- Guards the edge of a spinning cutter disc where it stands out at a harvester's side. One at the left and one at the right; two a year.
- Datum: the disc's axis and the underside of the disc. The disc is 500 mm across and 3 mm thick.
- Above, a conical hood starts at a radius of 262 mm, 91 mm over the datum. The band joins its lower edge.
- Ahead, a wheel of 200 mm radius turns 305 mm from the axis and 12.5 mm toward the outside. Its top lies 9 mm under the datum.
- The hood covers the outer side from 10° off straight ahead as far as straight back.
- Leaves, soil and the odd stone strike it.

The band continues the hood downward, so its inner radius is 262 mm. That leaves 12 mm round the disc, enough for dents and a little play.

It must hide the blade's edge from the side, so it reaches 23 mm below the disc's underside and is 114.5 mm high in all. There it overlaps the wheel in height. I therefore start this full height 48° from straight ahead, where it still clears the wheel by 24 mm, and run it round to straight back: 132° of arc.

A band that ended there would leave the blade's edge bare ahead of it. The wheel lies 9 mm under the disc and hides nothing, so a window 100 mm high would be open to a hand between wheel and hood, over the 38° up to the hood's front end. The strip therefore runs on to 10° from straight ahead, which makes it 175 mm longer, about 782 mm in all. Over that stretch its lower edge steps up by 19 mm and lies only 4 mm below the disc's underside, to pass 5 mm over the wheel. One blank serves both sides, but it is rolled one way for the left and the other way for the right. I draw the left one.

I use 3 mm mild steel, which rolls easily and takes a stone better than thin sheet. A laser cuts the strip with the step in its lower edge, and rolls bend it to its side. It has square ends and no holes. It is welded under the hood and painted.

The part in CadQuery (millimetres):

```python
"""Shroud band, the left one; the right one is its mirror image. z is the disc's axis, and z = 0 the band's lower edge, 23 mm under the datum. The arc starts at +x, not yet turned to its 10 degrees."""

import math
import cadquery as cq


def sin(degrees):
    return math.sin(math.radians(degrees))


T2 = 1.9
T3 = 3.04
CUTTER_Z = 291
CUTTER_R = 250
SHROUD_R = CUTTER_R + 12
SHROUD_Z = (380, 500)
SHROUD_FLARE = 16
SHROUD_ARC = (10, 180)  # the two ends of the hood and the band, in degrees from straight ahead
APRON_ARC, APRON_LOW = (48, 180), CUTTER_Z - 26  # where the band has its full height, and its lower edge there, 26 under the disc's top face
APRON_STEP = 19  # ahead of that its lower edge lies so much higher, and passes 5 over the wheel


def rolled(inner_r, t, high, arc):
    return (
        cq.Workplane("XZ")
        .moveTo(inner_r, 0)
        .lineTo(inner_r + t, 0)
        .lineTo(inner_r + t, high)
        .lineTo(inner_r, high)
        .close()
        .revolve(arc, (0, 0, 0), (0, 1, 0))
    )


SHROUD_BAND = SHROUD_R, T3, round(SHROUD_Z[0] - T2 * sin(SHROUD_FLARE) - APRON_LOW, 1), SHROUD_ARC[1] - SHROUD_ARC[0]


def make_shroud_band():
    """Its lower edge steps up where the wheel turns under it."""
    step = (
        rolled(SHROUD_R - 1, T3 + 2, APRON_STEP + 1, APRON_ARC[0] - SHROUD_ARC[0] + 1)
        .rotate((0, 0, 0), (0, 0, 1), -1)
        .translate((0, 0, -1))  # the cut begins 1 mm and 1 degree outside the strip
    )
    return rolled(*SHROUD_BAND).cut(step)


result = make_shroud_band()
```
